A quarter-turn cam in a wafer pod's door has to click into place at both ends of its turn, and this spring does it, adding no more than 0.3 N m to the key's torque. From the cam's axis, and outward from the housing's floor, the cam is a disc of radius 38 at heights 8.8 to 11.8 with two 120 degree notches whose points lie at radius 33; to its left, two forks with slots 2.4 wide stand at x −39.5, y ±35, open from 5.3 up to a cover at 13.3, and a rib at x −46.7 limits the room behind. It works dry, must keep its force through washing at 70 °C, and is needed 40,000 times a year.

A force that lasts through hot washing and a nose that rubs dry on the cam point to PEEK. A straight strip lying in the two forks uses their whole 70 span, which keeps the strain low.

The strip is 1.4 thick and 7.8 high. In its middle it arches out into a nose of radius 6, with the same wall all round. Free, the nose reaches 1 beyond its seat in a notch, but the strip first backs 0.5 across its slots; so it sits with 0.5 of preload and rides on the rim bent by 4.5.

- Strain on the rim, taken as a straight strip: 6 × 1.4 × 4.5 / 70² = 0.8%.
- Force there: 48 × 4000 × 1.78 × 4.5 / 70³ = 4.5 N.
- Torque to leave a notch: roughly 4.5 × tan 30° × 38 = 0.10 N m before friction.
- The same with friction, which can reach 0.4 (22°) as the cam is PEEK too and runs dry: 4.5 × tan (30° + 22°) × 38 = 0.22 N m.

That is within the limit, and friction is why the strip and the nose's wall are no thicker: at 1.6 the nose would press on the rim with 7 N, and the key would feel 7 × tan (30° + 22°) × 38 = 0.34 N m, 0.04 too much.

Short crosspieces at the ends keep it from sliding out of the forks lengthwise. It is moulded standing on edge, so the tool simply opens along its height.

The part in OpenSCAD (millimetres):

```openscad
// Detent leaf. Drawn free. It lies in two forks, and its nose presses into the notches of the cam's rim
// The origin is in the strip's middle, 39.5 left of the cam's axis, and 4.2 below the face of the housing's floor

$fn = 96;

DRAFT = 0.5;
PLAY = 0.2;
DOOR_T = 20;
COVER_T = 2.5;
COVER_Z = DOOR_T - COVER_T;
CAM_R = 38;
LEAF_X = CAM_R + 1.5;
LEAF_SPAN = 70;
LEAF_T = 1.4;                               // strip and nose wall; at 1.6 the key would turn too hard
LEAF_Z = 9.5;
LEAF_PRELOAD = 1;
NOSE_R = 6;
NOSE_DROP = 4;

END_W = 4.5;                                // crossbars at the leaf's ends
END_L = LEAF_SPAN + 6 + LEAF_T;             // over both crossbars
END_Y = END_L / 2 - LEAF_T;                 // inner face of a crossbar

nose = LEAF_X - CAM_R + NOSE_DROP + LEAF_PRELOAD;
nose_x = nose - NOSE_R;
nose_y = sqrt(pow(NOSE_R, 2) - pow(LEAF_T / 2 - nose_x, 2));  // where the nose leaves the strip

height = COVER_Z - PLAY - LEAF_Z;
slope = tan(DRAFT);
inset = height * slope;
eps = 0.01;

// Bar that narrows by the draft
module drafted_bar(w, l) {
    linear_extrude(height, scale = [(w - 2 * inset) / w, (l - 2 * inset) / l])
        square([w, l], center = true);
}

// Rectangular cutter that widens by the draft, with conical corners
module drafted_window(x0, x1, y0, y1) {
    hull()
        for (x = [x0, x1], y = [y0, y1])
            translate([x, y, 0])
                cylinder(h = height + eps, r1 = 0, r2 = (height + eps) * slope);
    translate([x0, y0, -eps])
        cube([x1 - x0, y1 - y0, 2 * eps]);
}

module leaf() {
    difference() {
        union() {
            // strip and crossbars
            difference() {
                drafted_bar(END_W, END_L);
                for (side = [0, 1])
                    mirror([0, side, 0])
                        drafted_window(LEAF_T / 2, 2 * NOSE_R, nose_y, END_Y);
                translate([LEAF_T / 2, -nose_y - 1, -eps])
                    cube([2 * NOSE_R, 2 * nose_y + 2, height + 2 * eps]);
            }
            translate([nose_x, 0, 0])
                cylinder(h = height, r1 = NOSE_R, r2 = NOSE_R - inset);
        }
        // hollow of the nose
        translate([nose_x, 0, -eps])
            cylinder(h = height + 2 * eps,
                     r1 = NOSE_R - LEAF_T - eps * slope,
                     r2 = NOSE_R - LEAF_T + inset + eps * slope);
        // back of the leaf
        drafted_window(-2 * NOSE_R, -LEAF_T / 2, -END_Y, END_Y);
    }
}

translate([0, 0, LEAF_Z])
    leaf();
```
